We need a cover that closes the front of a servo motor round its shaft, holds the oil seal and clamps the front bearing's outer ring. 10,000 a year.

Datum is the cover's seat in the motor frame, a recess 76.6 across and 3.15 deep, with four M4 threads on a 65 circle. The bearing is 47 across in a 46.99 bore; its front face lies 2.35 behind the seat. Its outer ring may be touched only outside 40 mm diameter. A circlip on the shaft, 27 across, turns just ahead of the bearing. The seal is 20 x 35 x 7, on a 20 mm shaft land that reaches 14.6 ahead of the seat, and must be replaceable from outside.

The cover may stand 12.6 ahead of the seat. It meets gear oil and about 105 °C. The bearing must be clamped at every width in its tolerance.

The seal wants a bore true to the shaft, so one spigot does two jobs: it centres the cover in the bearing's bore and presses on the outer ring. It is 46.95 across and 2.5 long against a depth of 2.35. The cover therefore touches the bearing first, with 0.15 left under the plate, and a narrow bearing is clamped too. The screws get only 0.8 N m, about 1 kN each: the usual 3 N m for M4 would bend the plate into the gap and past its yield. Inside, the spigot is opened to 41, clear of the circlip and the inner ring.

Thin, even walls at this volume suit pressure die casting in A380. The plate is 3 thick and 76 across. The boss is 41 across and 7 high, which leaves about 3 mm of wall round the seal. The seal goes in from the front, 7.3 deep, onto a ledge with a 31 hole.

Only the seal bore, the spigot and the seat are turned. The screw holes are cast with a little draft. In all the cover stands about 10 mm ahead of the frame's seat.

Oil would creep in round the rim and through the screw holes, and on through the 0.15 gap. The plate and its screws are therefore bedded in silicone sealant, with a bead round the rim.

The part in FreeCAD (millimetres):

```python
"""Seal cover. z = 0 is the back of the plate, 0.15 ahead of the frame's seat; z counts into the motor."""

import math
import FreeCAD as App
import Part
from FreeCAD import Vector

STOCK = 0.5
CAST_R = 0.8
CLEARANCE = {2.2: 2.5, 3: 3.4, 4: 4.5, 5: 5.5}
PILOT_H = 4.5
HUB_HOLE = 41
PLATE_D = 76
PLATE_T = 3
PLATE_CIRCLE = 65
SEAL_BOSS_D, SEAL_BOSS_H = 41, 7
EJECTOR_D, EJECTOR_R, EJECTOR_DEPTH = 7, 27, 0.2
SEAL_OD = 35
SEAL_DEPTH = 7.3
SEAL_BACK_D = 31
PLATE_AT = PLATE_T - PILOT_H
FRONT_BEARING_AT = 1
FRONT_SEAT_D = 46.99


def polar(radius, degrees):
    return radius * math.cos(math.radians(degrees)), radius * math.sin(math.radians(degrees))


def pattern(radius, count, first=0):
    return [polar(radius, first + 360 * k / count) for k in range(count)]


PLATE_SCREWS = pattern(PLATE_CIRCLE / 2, 4, 45)


def half_section(*points):
    """A closed outline of (radius, z), to be revolved about z. A third number rounds that corner."""
    places = [Vector(point[0], 0, point[1]) for point in points]
    corners = []
    for i, point in enumerate(points):
        corner = places[i]
        if len(point) == 2:
            corners.append([corner])
            continue
        radius = point[2]
        back = (places[i - 1] - corner).normalize()
        ahead = (places[(i + 1) % len(places)] - corner).normalize()
        half = back.getAngle(ahead) / 2
        reach = radius / math.tan(half)
        middle = (back + ahead).normalize() * (radius / math.sin(half) - radius)
        corners.append([corner + back * reach, corner + middle, corner + ahead * reach])
    edges = []
    for i, corner in enumerate(corners):
        edges.append(Part.LineSegment(corners[i - 1][-1], corner[0]).toShape())
        if len(corner) == 3:
            edges.append(Part.Arc(*corner).toShape())
    return Part.Face(Part.Wire(edges))


def revolve(face):
    return face.revolve(Vector(0, 0, 0), Vector(0, 0, 1), 360)


SEAL_FACE_Z = -PLATE_T - SEAL_BOSS_H
PLATE_SPIGOT_R, PLATE_SPIGOT_L = FRONT_SEAT_D / 2 - 0.02, FRONT_BEARING_AT - PLATE_AT
SEAL_BORE_CUT = [(SEAL_OD / 2 + 0.3, SEAL_FACE_Z), (SEAL_OD / 2, SEAL_FACE_Z + 0.8), (SEAL_OD / 2, SEAL_FACE_Z + SEAL_DEPTH),
                 (SEAL_BACK_D / 2 - 0.5, SEAL_FACE_Z + SEAL_DEPTH)]
PLATE_SEAT_CUT = [(PLATE_SPIGOT_R - 0.3, PLATE_SPIGOT_L), (PLATE_SPIGOT_R, PLATE_SPIGOT_L - 0.3), (PLATE_SPIGOT_R, 0), (PLATE_D / 2 + 1, 0)]


def seal_cover_casting():
    boss, step = SEAL_BOSS_D / 2, SEAL_FACE_Z + SEAL_DEPTH - STOCK
    cover = revolve(half_section((SEAL_OD / 2 - 0.35, SEAL_FACE_Z), (boss - 0.3, SEAL_FACE_Z, CAST_R), (boss, -PLATE_T, CAST_R), (PLATE_D / 2 - 0.1, -PLATE_T),
                                 (PLATE_D / 2, STOCK), (PLATE_SPIGOT_R + STOCK + 0.1, STOCK, CAST_R), (PLATE_SPIGOT_R + STOCK, PLATE_SPIGOT_L + STOCK),
                                 (HUB_HOLE / 2 + 0.2, PLATE_SPIGOT_L + STOCK), (HUB_HOLE / 2, 0, CAST_R), (SEAL_BACK_D / 2, 0),
                                 (SEAL_BACK_D / 2 + 0.15, step), (SEAL_OD / 2 - 0.7, step, CAST_R)))
    ejectors = [Part.makeCylinder(EJECTOR_D / 2, EJECTOR_DEPTH, Vector(x, y, -PLATE_T)) for x, y in pattern(EJECTOR_R, 4)]
    screws = [Part.makeCone(CLEARANCE[4] / 2 + 0.15, CLEARANCE[4] / 2, PLATE_T + STOCK, Vector(x, y, -PLATE_T))
              for x, y in PLATE_SCREWS]
    return cover.cut(ejectors + screws)


cover = seal_cover_casting()
cover = cover.cut(revolve(half_section(*SEAL_BORE_CUT, (SEAL_BACK_D / 2 - 0.5, SEAL_FACE_Z))))
cover = cover.cut(revolve(half_section(*PLATE_SEAT_CUT, (PLATE_D / 2 + 1, PLATE_SPIGOT_L))))
cover = cover.cut(Part.makeCylinder(PLATE_D / 2, 2 * STOCK, Vector(0, 0, PLATE_SPIGOT_L)))

result = cover.removeSplitter()
Part.show(result)
```
